Design the lower half of a small two-wheeled robot's drive block; 20,000 a year, used indoors. Origin mid-axle, x along the axle, y rearward, z up. The upper half closes it at z = 0, the plane of all shafts.

It carries, on each side:
- axle bushes, 9 × 5 mm, at x = 46.5 and 68.5
- 2 × 18 mm gear pins at y = 14, 24.5 and 34.5, centred on x = 57.5
- gears between x = 50 and 65, the largest 11.85 mm in radius, on the axle
- a motor, 24.2 mm across, at y = 44, x = 16.6 to 47.4
- a counterweight underneath, 34 × 16 × 6 mm, at x = 30, y = 49, with one M3 screw
- shell screws at y = ±10, z = -24, meeting the shell at x = 73.2.

A 6 mm wide tail arm on 8 mm trunnions swings about the axle from level to 56° down. A gear motor, 12 × 10 mm, lies at y = -30, x = 20.1 to 44.1. The pinion that it drives runs in the walls beside the arm, on a 16 mm disc toward the motor and a 5 mm journal on the other side. The motors' wires leave at the rim, at x = ±10 in the rear wall and x = 44.8 in the front one.

Three sensor boards, 16 mm wide and 1.6 mm thick, stand on the floor across the axle line, centred on x = 38.45, -38.45 and -11.05. They are pushed in from above once the upper half is on.

Each inner bush presses down with 33 N. The arm pushes sideways with 100 N at y = 58, shared with the upper half.

Shaft distances must hold, so I choose glass-filled PBT, which is stiff and takes up little water. Injection moulding forms every seat in one core.

All seats are open at z = 0, so they draw straight up and shafts drop in from above. The tub is 14.5 mm deep with 1.8 mm walls. That leaves 12.7 mm inside, 0.85 mm more than the largest gear. Bushes and pins sit in walls 2.5 mm thick, with chamfers that lead them in.

Two more such walls, 7.2 mm apart at the rim, form the arm's channel, and the floor is slotted so that the arm can swing down. These walls run into the rear wall and stiffen the edges of its notch, which take the arm's sideways push.

Two tapered pegs locate the upper half and six pilot holes take its screws. Ears under the floor carry the shell bosses, braced by gussets. A rib 2 mm high beside each counterweight keeps it from turning on its single screw.

The model, in CadQuery:

```python
"""Lower chassis."""

import math
import cadquery as cq

DRAFT, WALL_DRAFT = 0.6, 1  # on ribs, bosses and bores, and on walls
LEAD_IN = 0.3  # at the mouth of a bore and the end of a shaft
WELL_X = 74.5  # wall behind each wheel
WELL_WALL = 1.2
WELL_DRAFT = 0.5
SIDE_SCREW_Y, SIDE_SCREW_Z = 10, -24  # in the wheel wells
FAR = 110  # beyond the skin
ARM_W = 6
TRUNNION_D, TRUNNION_X, TRUNNION_LONG = 8, 7.5, 23  # the right one carries the magnet
MODULE, STAGES = 0.5, [(10, 28), (10, 30), (10, 32), (10, 46)]
GATE_D, GATE_RELIEF = 3, 0.5  # the ring gates of the cluster gears turn in reliefs of their thrust faces
GATED_ENDS = (-1, -1, 1)  # the shorter hub of each cluster gear
TAIL_MODULE = 1
TAIL_STAGE = (10, 50)
SHAFTS_Y = [sum(MODULE * (a + b) / 2 for a, b in STAGES[k:]) for k in range(len(STAGES) + 1)]  # motor, three pins, axle
TAIL_MOTOR_Y = -TAIL_MODULE * sum(TAIL_STAGE) / 2
PIN_D, PIN_L = 2, 18  # ISO 2338
BUSH_BORE, BUSH_D, BUSH_L = 5, 9, 5  # ISO 2795
END_PLAY, RUNNING_PLAY = 0.3, 0.2
JOURNAL_D = 5
CLUTCH_D = 16
FINGER_X = (6.3, 18.3)
AXLE_X = 42
AXLE_L = 42.5
MOTOR_D = 24.2
MOTOR_FLATS = 18.3
MOTOR_L = 30.8
MOTOR_BOSS_D = 8
N20_W = 12
N20_H = 10
N20_GEARS = 9
N20_CAN = 15
N20_BOSS_D = 4
CHASSIS_PLAN = [(48, -41), (72, -22), (72, 42), (58, 58.5)]
CHASSIS_H, CHASSIS_WALL, CHASSIS_R, SEAT_T, RIB_T = 14.5, 1.8, 4, 2.5, 1.6
CHASSIS_END, CHASSIS_REAR = CHASSIS_PLAN[1][0], CHASSIS_PLAN[-1][1]
CHAMBER = (50, 65)  # the gears' room along x
PIN_X = (sum(CHAMBER) - PIN_L) / 2
BUSH_X = (46.5, 68.5)
CHANNEL_X = 3.6  # half of the tail arm's room
ARM_SLOT_Y, SECTOR_SLOT_Y = 1.3, (-24.5, -4.2)
MOTOR_X, MOTOR_RIBS_X = 47.35, (25, 35)
N20_X = FINGER_X[1] + RUNNING_PLAY + RIB_T
N20_RIBS_X = (N20_X + N20_GEARS - RIB_T / 2, N20_X + N20_GEARS + N20_CAN - 5)
CHASSIS_SCREWS, CHASSIS_PEGS = [(57.5, -20), (30, 24.5), (22, -16)], [(-38, -20), (14, 24.5)]
PEG_D = 2.4
PEG_H = 2.5
EAR_X, EAR_T, GUSSET_L = 64.5, 2, 10
NOTCH_W, NOTCH_H, MOTOR_NOTCH_X, TAIL_NOTCH_X = 2.4, 2, 10, 44.8  # the motors' wires lie in the lower tub's rim
SENSOR_W = 16
SENSOR_GAP = 2.75
SENSOR_GUIDE_H = 6
SENSOR_LEAD_IN = 0.7
BOARD_T = 1.6
WEIGHT_L = 34
WEIGHT_W = 16
WEIGHT_X = 30
WEIGHT_Y = 49
WEIGHT_RIB_H = 2
WEIGHT_HOLE_D = 3.4
LARGE_PILOT, LARGE_BOSS = 2.3, 6
SIDES = (1, -1)
UP = (0, 0, 1)
DOWN = (0, 0, -1)
SCREW_POSTS = [(side * x, y) for x, y in CHASSIS_SCREWS for side in SIDES]
SENSORS = [(AXLE_X - SENSOR_GAP - BOARD_T, 1), (SENSOR_GAP + BOARD_T - AXLE_X, -1), (-TRUNNION_X - SENSOR_GAP - BOARD_T, 1)]  # each board's back, and the way it faces


def slope(length, degrees=DRAFT):
    return length * math.tan(math.radians(degrees))


def group(solids):
    """Several solids on one stack, to be cut or joined together."""
    return cq.Workplane().newObject(solids)


def cone(start, way, r1, r2, length):
    return cq.Solid.makeCone(r1, r2, length, cq.Vector(start), cq.Vector(way))


def post(tip, way, d, length):
    """A drafted boss that widens from its tip toward its root."""
    return cone(tip, way, d / 2, d / 2 + slope(length), length)


def cored(mouth, way, d, depth):
    """A drafted hole of the mean diameter d."""
    return cone(mouth, way, d / 2 + slope(depth) / 2, d / 2 - slope(depth) / 2, depth)


def pilot(mouth, way, d, depth):
    """A cored hole with a lead-in."""
    return cored(mouth, way, d, depth).fuse(lead_in(mouth, way, d + slope(depth)))


def lead_in(mouth, way, d):
    return cone(mouth, way, d / 2 + LEAD_IN, d / 2 - LEAD_IN, 2 * LEAD_IN)


def rod(start, way, d, length):
    return cq.Solid.makeCylinder(d / 2, length, cq.Vector(start), cq.Vector(way))


def rib(tip, way, width, across, length, draft=DRAFT):
    """A drafted rib or pocket, width along x, that widens from its tip."""
    spread = 2 * slope(length, draft)
    return (
        cq.Workplane("XY", origin=tip)
        .rect(width, across)
        .workplane(offset=way[2] * length)
        .rect(width + spread, across + spread)
        .loft(ruled=True)
        .val()
    )


def funnel(mouth, width, across, size=LEAD_IN):
    """The lead-in of a square pocket; it runs on 0.1 inside the pocket's sides."""
    x, y, z = mouth
    return rib((x, y, z - size - 0.1), UP, width - 0.2, across - 0.2, size + 0.1, draft=45)


def can(x, y, d, flats, length):
    """A flatted motor can that lies along x."""
    section = cq.Sketch().circle(d / 2).rect(d + 1, flats, mode="i")
    return cq.Workplane("YZ", origin=(x, y, 0)).placeSketch(section).extrude(length).val()


def chassis_tub(inset=0):
    return (
        cq.Workplane("XY")
        .polyline(CHASSIS_PLAN + [(-x, y) for x, y in CHASSIS_PLAN[::-1]])
        .close()
        .offset2D(-CHASSIS_R)
        .offset2D(CHASSIS_R - inset)  # rounds the corners
        .extrude(-(CHASSIS_H - inset), taper=WALL_DRAFT)
    )


def sensor_slot(back, faces):
    """Each sensor board is pushed down through the closed chassis' roof, and a funnel leads it into the lower tub's guide."""
    x, floor = back + faces * BOARD_T / 2, CHASSIS_H - CHASSIS_WALL
    thick, wide = BOARD_T + RUNNING_PLAY, SENSOR_W + RUNNING_PLAY
    return [rib((x, 0, -floor), UP, thick, wide, floor), funnel((x, 0, SENSOR_GUIDE_H - floor), thick, wide, SENSOR_LEAD_IN)]


def wall(x, y, thick, long, short=0):
    return rib((x, y, -short), DOWN, thick, long, CHASSIS_H - short)


def chassis_room():
    """The hollow of a tub, less its bearing walls, cradles, guides and posts."""
    floor = CHASSIS_H - CHASSIS_WALL
    room = chassis_tub(CHASSIS_WALL)
    for side in SIDES:
        room = (
            room
            .cut(group([wall(side * x, 0, SEAT_T, 2 * FAR) for x in (CHANNEL_X + SEAT_T / 2, CHAMBER[0] - SEAT_T / 2, CHAMBER[1] + SEAT_T / 2)]))
            .cut(group([wall(side * x, 0, SEAT_T, 2 * BUSH_D) for x in (2 * BUSH_X[0] - CHAMBER[0] + SEAT_T / 2, CHASSIS_END - SEAT_T / 2)]))
            .cut(group([wall(side * x, SHAFTS_Y[0] + 2, RIB_T, MOTOR_D + 8) for x in MOTOR_RIBS_X]))
            .cut(group([wall(side * (MOTOR_X - MOTOR_L - RIB_T / 2 - END_PLAY), SHAFTS_Y[0], RIB_T, MOTOR_D - 8, MOTOR_BOSS_D / 2 + 1)]))
        )
    room = (
        room
        .cut(group([wall(TRUNNION_LONG - 0.5 - SEAT_T / 2, 0, SEAT_T, 2 * TRUNNION_D)]))
        .cut(group([wall(x, TAIL_MOTOR_Y - 2, RIB_T, N20_W + 8) for x in N20_RIBS_X]))
        .cut(group([wall(N20_X - RIB_T / 2, TAIL_MOTOR_Y - 3, RIB_T, N20_W + 4)]))
        .cut(group([rib((N20_X + N20_GEARS + N20_CAN + END_PLAY + SEAT_T, TAIL_MOTOR_Y, -3), DOWN, 2 * SEAT_T, RIB_T, CHASSIS_H)]))  # behind the gear motor
    )
    for back, faces in SENSORS:
        guide = wall(back + faces * BOARD_T / 2, 0, BOARD_T + 3.4, SENSOR_W + 3.4, floor - SENSOR_GUIDE_H)
        room = room.cut(group([guide.cut(*sensor_slot(back, faces))]))
    return (
        room
        .cut(group([post((x, y, 0), DOWN, LARGE_BOSS, CHASSIS_H) for x, y in SCREW_POSTS]))
        .cut(group([post((x, y, 0), DOWN, PEG_D + 1.2, CHASSIS_H) for x, y in CHASSIS_PEGS]))
    )


def chassis_seats():
    """What lies in the plane where the tubs meet."""
    seats = [rod((-TRUNNION_X, 0, 0), (1, 0, 0), TRUNNION_D + 0.15, 2 * TRUNNION_X),
             rod((TRUNNION_LONG, 0, 0), (-1, 0, 0), TRUNNION_D + 0.15 - 2 * slope(TRUNNION_LONG - ARM_W / 2 - SEAT_T - 0.5), 2 * SEAT_T)]
    for side in SIDES:
        way = (side, 0, 0)
        seats.append(rod((side * AXLE_X, 0, 0), way, BUSH_BORE + 0.8, AXLE_L))
        seats += [rod((side * (x - (BUSH_L + END_PLAY) / 2), 0, 0), way, BUSH_D, BUSH_L + END_PLAY) for x in BUSH_X]
        seats += [rod((side * (PIN_X - END_PLAY / 2), y, 0), way, PIN_D, PIN_L + END_PLAY) for y in SHAFTS_Y[1:-1]]
        seats += [rod((side * sum(CHAMBER) / 2, y, 0), (side * end, 0, 0), GATE_D + END_PLAY, (CHAMBER[1] - CHAMBER[0]) / 2 + GATE_RELIEF) for y, end in zip(SHAFTS_Y[1:-1], GATED_ENDS)]
        seats.append(rod((side * (MOTOR_X - 1), SHAFTS_Y[0], 0), way, MOTOR_BOSS_D + 0.1, 5))
        seats.append(can(side * (MOTOR_RIBS_X[0] - 2), SHAFTS_Y[0], MOTOR_D + 0.1, MOTOR_FLATS, side * (MOTOR_RIBS_X[1] - MOTOR_RIBS_X[0] + 4)))
    seats += [rod((0, TAIL_MOTOR_Y, 0), (side, 0, 0), d + RUNNING_PLAY, CHANNEL_X + SEAT_T + 1) for side, d in zip(SIDES, (CLUTCH_D, JOURNAL_D))]
    seats.append(rod((0, TAIL_MOTOR_Y, 0), (1, 0, 0), N20_BOSS_D + RUNNING_PLAY, N20_X + 1))
    seats.append(rib((N20_RIBS_X[0], TAIL_MOTOR_Y, -N20_H / 2), UP, 2 * RIB_T, N20_W + 0.1, N20_H / 2))
    seats.append(can(N20_RIBS_X[1] - 2, TAIL_MOTOR_Y, N20_W + 0.1, N20_H, 4))
    return seats


def seat_lead_ins():
    """Chamfers that lead the bushes and pins into a tub's seats."""
    seats = [(side * x, 0, BUSH_L, BUSH_D) for x in BUSH_X for side in SIDES] + [(side * sum(CHAMBER) / 2, y, PIN_L, PIN_D) for y in SHAFTS_Y[1:-1] for side in SIDES]
    return [funnel((x, y, 0), length + END_PLAY, d) for x, y, length, d in seats]


def wire_notches():
    places = [(MOTOR_NOTCH_X, CHASSIS_REAR), (-MOTOR_NOTCH_X, CHASSIS_REAR), (TAIL_NOTCH_X, CHASSIS_PLAN[0][1])]
    return [rib((x, y, -NOTCH_H), UP, NOTCH_W, 2.5 * CHASSIS_WALL, NOTCH_H) for x, y in places]


def chassis_ear(side):
    """Stands on a tub's floor, with a boss for each shell."""
    z = SIDE_SCREW_Z
    tip, foot = z - (LARGE_BOSS / 2 + 1.5), -CHASSIS_H
    face = WELL_X - WELL_WALL - slope(SIDE_SCREW_Y, WELL_DRAFT)
    gusset = (
        cq.Workplane("XZ")
        .polyline([(side * (EAR_X - 1), tip + 2), (side * (EAR_X - 1), foot), (side * (EAR_X - EAR_T - GUSSET_L), foot)])
        .close()
        .extrude(5, both=True)
        .intersect(group([rib((side * (EAR_X - GUSSET_L), 0, tip), UP, 2 * GUSSET_L, RIB_T - 0.3, foot - tip)]))
    )
    ear = group([rib((side * (EAR_X - EAR_T / 2), 0, tip), UP, EAR_T, 2 * SIDE_SCREW_Y + LARGE_BOSS + 3, foot - tip)]).union(gusset)
    for y in (SIDE_SCREW_Y, -SIDE_SCREW_Y):
        ear = (
            ear
            .union(group([post((side * face, y, z), (-side, 0, 0), LARGE_BOSS, face - EAR_X + 0.5)]))
            .cut(group([pilot((side * face, y, z), (-side, 0, 0), LARGE_PILOT, face - EAR_X + 0.6)]))
        )
    return ear


def arm_notch():
    """In the rear wall."""
    return rib((0, CHASSIS_REAR, -CHASSIS_H), UP, 2 * CHANNEL_X - 0.4, 4 * CHASSIS_WALL, CHASSIS_H)


def channel_slot(y0, y1):
    return cq.Solid.makeBox(2 * (CHANNEL_X - 0.2), y1 - y0, CHASSIS_WALL + 1.5, cq.Vector(0.2 - CHANNEL_X, y0, -CHASSIS_H - 1))


tub = chassis_tub().cut(chassis_room())
for seat in chassis_seats():
    tub = tub.cut(group([seat]))
tub = (
    tub
    .cut(group(seat_lead_ins() + wire_notches()))
    .cut(group([channel_slot(*SECTOR_SLOT_Y), channel_slot(ARM_SLOT_Y, FAR)]))
    .cut(group([arm_notch()]))
    .cut(group([pilot((x, y, 0), DOWN, LARGE_PILOT, CHASSIS_H - CHASSIS_WALL) for x, y in SCREW_POSTS]))
    .union(group([cone((x, y, 0), UP, PEG_D / 2, PEG_D / 2 - 0.3, PEG_H) for x, y in CHASSIS_PEGS]))
)
for side in SIDES:
    tub = tub.union(chassis_ear(side))
# a screw and a rib for each counterweight
rib_y = WEIGHT_Y - (WEIGHT_W + RIB_T + RUNNING_PLAY) / 2
tub = (
    tub
    .cut(group([rod((side * WEIGHT_X, WEIGHT_Y, -CHASSIS_H), UP, WEIGHT_HOLE_D, CHASSIS_WALL) for side in SIDES]))
    .union(group([rib((side * WEIGHT_X, rib_y, -CHASSIS_H - WEIGHT_RIB_H), UP, WEIGHT_L, RIB_T, WEIGHT_RIB_H) for side in SIDES]))
)

result = tub
```
